- Guides the top of a sliding machine door. The door's weight rests on another track below.
- Datum: machine centreline for lengths; this part's underside for heights.
- One roller per door, on an upright pin: 35 mm diameter, 11 mm wide, its lower face 6.5 mm above the datum. Its spacer, 12.7 mm thick, comes up from below. An M8 cap screw holds it from above, whose head, 13 mm across and 8 mm high, stands on the roller.
- The roller's axis travels from 581 mm (shut) to 1,091 mm (open). When shut it rests on a 15 mm rubber bumper, fixed to an end cap with two M5 screws.
- A steel plate behind holds the part with M6 screws at 620, 750, 880 and 1,170 mm, 32 mm above the datum. Its holes are upright slots, so that the part can be set 4 mm up or down to suit the door.
- A person leaning on the door: 250 N sideways.
- Plastic dust falls from above.
- 25 a year.

Dust must not settle where the roller runs, so the track is a closed box with its slot underneath. It is a 50.8 mm square aluminium section, sawn to length, drilled in a jig and anodised. One section can serve every track of the doors.

The roller runs in a chamber 35.4 mm wide and 12 mm high, which leaves 0.4 mm across and, once the track is set to the door's height, 0.5 mm above and below. The slot is 14 mm wide for the 12.7 mm spacer. Lips 6 mm thick lie under the roller.

Above the chamber the side walls are 12 mm thick, with 26.8 mm between them for the head of the roller's screw. The rear one takes the four M6 threads over two diameters, and both take the end caps' M5 screws lengthwise.

The inner end lies at 581 - 17.5 - 15 = 548.5 mm, so the bumper stops the door just as it shuts. The track runs out to 1,205 mm.

CAD program (FreeCAD, mm):

```python
"""Upper track left. Origin: the middle of its length, in its underside; the machine's centreline lies toward +x, and the plate that holds it toward +y."""

import FreeCAD as App
import Part
from FreeCAD import Vector

RIGHT, BACK = Vector(1, 0, 0), Vector(0, 1, 0)
LEFT = -RIGHT
SIDES = (-1, 1)
PITCH = {3: 0.5, 4: 0.7, 5: 0.8, 6: 1, 8: 1.25, 10: 1.5, 12: 1.75, 14: 2, 24: 3}
CORE = {3: 2.5, 4: 3.3, 5: 4.2, 6: 5, 8: 6.8, 10: 8.5, 12: 10.2, 14: 12, 24: 21}
DOOR_BUMPER = (30, 10, 15)
TRACK, TRACK_LIP, TRACK_SLOT, TRACK_CHAMBER, TRACK_THICK, TRACK_FLOOR = 50.8, 6, 14, (35.4, 12), 12, 7
ROLLER_D = 35
PROFILE = 40
DOOR_W = 600
DOOR_GAP = 1
STILE_XS = (DOOR_GAP + PROFILE / 2, DOOR_GAP + DOOR_W - PROFILE / 2)
UPPER_TRACK_XS, UPPER_TRACK_Z, TRACK_SCREW_XS, TRACK_SCREW_Z = (STILE_XS[1] - ROLLER_D / 2 - DOOR_BUMPER[2], 1205), 1830, (620, 750, 880, 1170), 1862


def drill(shape, d, depth, spots, out):
    return shape.cut([Part.makeCylinder(d / 2, depth, Vector(*spot), -out) for spot in spots])


def tap(shape, d, depth, spots, out):
    """Blind threads, drilled three pitches deeper."""
    shape = drill(shape, d, depth, spots, out)
    return drill(shape, CORE[d], depth + 3 * PITCH[d], spots, out)


TRACK_HALF = [(TRACK / 2 - TRACK_THICK, TRACK - TRACK_FLOOR), (TRACK / 2 - TRACK_THICK, TRACK_LIP + TRACK_CHAMBER[1]), (TRACK_CHAMBER[0] / 2, TRACK_LIP + TRACK_CHAMBER[1]),
              (TRACK_CHAMBER[0] / 2, TRACK_LIP), (TRACK_SLOT / 2, TRACK_LIP), (TRACK_SLOT / 2, 0), (TRACK / 2 - 2, 0), (TRACK / 2, 2), (TRACK / 2, TRACK - 2), (TRACK / 2 - 2, TRACK)]
TRACK_PROFILE = TRACK_HALF + [(-y, z) for y, z in TRACK_HALF[::-1]]
TRACK_CAP_HOLES = [(s * (TRACK - TRACK_THICK) / 2, 38) for s in SIDES]


def door_track(x0, x1, screws):
    """Along x, with its slot on z = 0."""
    points = [Vector(x0, y, z) for y, z in TRACK_PROFILE]
    track = Part.Face(Part.makePolygon(points + points[:1])).extrude(RIGHT * (x1 - x0))
    for x, out in ((x0, LEFT), (x1, RIGHT)):
        track = tap(track, 5, 10, [(x, y, z) for y, z in TRACK_CAP_HOLES], out)
    return drill(track, *screws)


side = -1

middle, half = sum(UPPER_TRACK_XS) / 2, (UPPER_TRACK_XS[1] - UPPER_TRACK_XS[0]) / 2

result = door_track(-half, half, (6, TRACK_THICK, [(side * (x - middle), TRACK / 2, TRACK_SCREW_Z - UPPER_TRACK_Z) for x in TRACK_SCREW_XS], BACK))
Part.show(result)
```
